In a toy gearmotor this gear turns the drive through a right angle, on a fixed 1.5 mm steel pin. Heights count along the pin from a datum plane across it. The motor's pinion has 8 teeth of module 0.4 and lies with its axis at -2.3 mm, pointing at the pin and covering radii 6.2 to 8.7 mm; the gear must turn 4.5 times slower. It drives a 36-tooth spur gear of module 0.4 and profile shift -0.3, 9.2 mm away, that fills heights 1.7 to 3.7 mm and may carry a 0.5 mm gate stub on its lower face. Bosses at -4.3 and 4.25 mm limit it. Beside it, the case's walls and the spur gear's own pin leave it a radius of 8.45 mm. The motor stalls at 1.7 mN·m and runs free at 9600 rpm. Two per robot make 60,000 a year.

Acetal runs quietly on a steel pin and is strong enough here. At stall the gear carries 1.7 x 4.5 = 7.7 mN·m. On its 10-tooth pinion, 2 mm in pitch radius, that is 3.8 N over 2 mm of face, or about 16 MPa.

Face teeth and pinion are one moulding. The 36 face teeth are 1 mm high, between radii 6.7 and 7.8 mm, well inside the motor pinion's length. Their disc is 1 mm thick, which leaves 0.7 mm below the spur gear for its stub. The rim stands 0.1 mm outside the teeth and is plain, so the gate can sit there. Its stub must be trimmed to 0.3 mm at most: the rim, at radius 7.9 mm, has 0.55 mm of room, and the gear can shift 0.06 mm on its pin, so a stub of 0.5 mm could scrape.

A long hub below brings the gear to 8.4 mm, with 0.15 mm of end play between the bosses. That length on a 1.62 mm bore keeps the disc from tilting when the motor pushes on one side of it.

The model, in CadQuery:

```python
"""Crown gear."""

import math
import cadquery as cq

LEAD_IN = 0.3
RUN = 0.12
DRIVE_STAGES = [(0.4, 8, 36), (0.4, 10, 36), (0.5, 10, 30)]  # module, pinion, wheel: 48.6 to 1
SHIFT, BACKLASH = 0.3, 0.05
CROWN_DISC = 1.0  # 0.7 is left between it and the middle gear, for the stub of that gear's gate
CROWN_IN, CROWN_OUT, CROWN_TOOTH, CROWN_HUB, CROWN_HIGH = 6.7, 7.8, 1.0, 4.2, 4.2
DRIVE_PIN = 1.5
PIN_BOSS = 3.6


def teeth(module, count, shift, z=0.0):
    """Involute outline, 20 degrees, with a tooth on +x."""
    pressure, pitch_r = math.radians(20), module * count / 2
    base, tip, root = pitch_r * math.cos(pressure), pitch_r + module * (0.95 + shift), pitch_r - module * (1.25 - shift)
    thick, low = module * (math.pi / 2 + 2 * shift * math.tan(pressure)) - BACKLASH * module / 0.5, max(base, root)

    def flank(r, middle, side):
        roll = math.acos(min(1, base / r))
        return middle + side * (thick / (2 * pitch_r) + math.tan(pressure) - pressure - math.tan(roll) + roll)

    def polar(r, angle):
        return r * math.cos(angle), r * math.sin(angle)

    after = 2 * math.pi / count
    outline = cq.Workplane("XY", origin=(0, 0, z)).moveTo(*polar(low, flank(low, 0, -1)))
    for k in range(count):
        middle = k * after
        rise = [polar(r, flank(r, middle, -1)) for r in ((low + tip) / 2, tip)]
        fall = [polar(r, flank(r, middle, 1)) for r in (tip, (low + tip) / 2, low)]
        outline = outline.threePointArc(*rise).lineTo(*fall[0]).threePointArc(*fall[1:])
        if low > root:
            outline = outline.lineTo(*polar(root, flank(low, middle, 1)))
            outline = outline.lineTo(*polar(root, flank(low, middle + after, -1)))
        if k < count - 1:
            outline = outline.lineTo(*polar(low, flank(low, middle + after, -1)))
    return outline.close()


(module, _, count), (next_module, pinion, _) = DRIVE_STAGES[:2]

# disc and tapered hub
hub_end = PIN_BOSS / 2 - CROWN_HUB * math.tan(math.radians(1))
gear = (
    cq.Workplane("XZ")
    .polyline([
        (0, -CROWN_HUB),
        (hub_end, -CROWN_HUB),
        (PIN_BOSS / 2, 0),
        (CROWN_OUT + 0.1, 0),
        (CROWN_OUT + 0.1, CROWN_DISC),
        (0, CROWN_DISC),
    ])
    .close()
    .revolve(360, (0, 0, 0), (0, 1, 0))
)

# pinion
gear = gear.union(teeth(next_module, pinion, SHIFT, CROWN_DISC).extrude(CROWN_HIGH - CROWN_DISC))

# crown teeth
tooth = (
    cq.Workplane("YZ", origin=(CROWN_IN, 0, 0))
    .polyline([(-1.05 * module, 0), (1.05 * module, 0), (0.2 * module, -CROWN_TOOTH), (-0.2 * module, -CROWN_TOOTH)])
    .close()
    .extrude(CROWN_OUT - CROWN_IN)
    .val()
)
crown = cq.Workplane("XY").polarArray(0, 0, 360, count).eachpoint(lambda loc: tooth.moved(loc), True)
gear = gear.union(crown)

# bore for the pin, with a lead-in at the top
bore = DRIVE_PIN + RUN
gear = gear.faces(">Z").workplane(origin=(0, 0, 0)).cskHole(bore, bore + 2 * LEAD_IN, 90)

result = gear
```
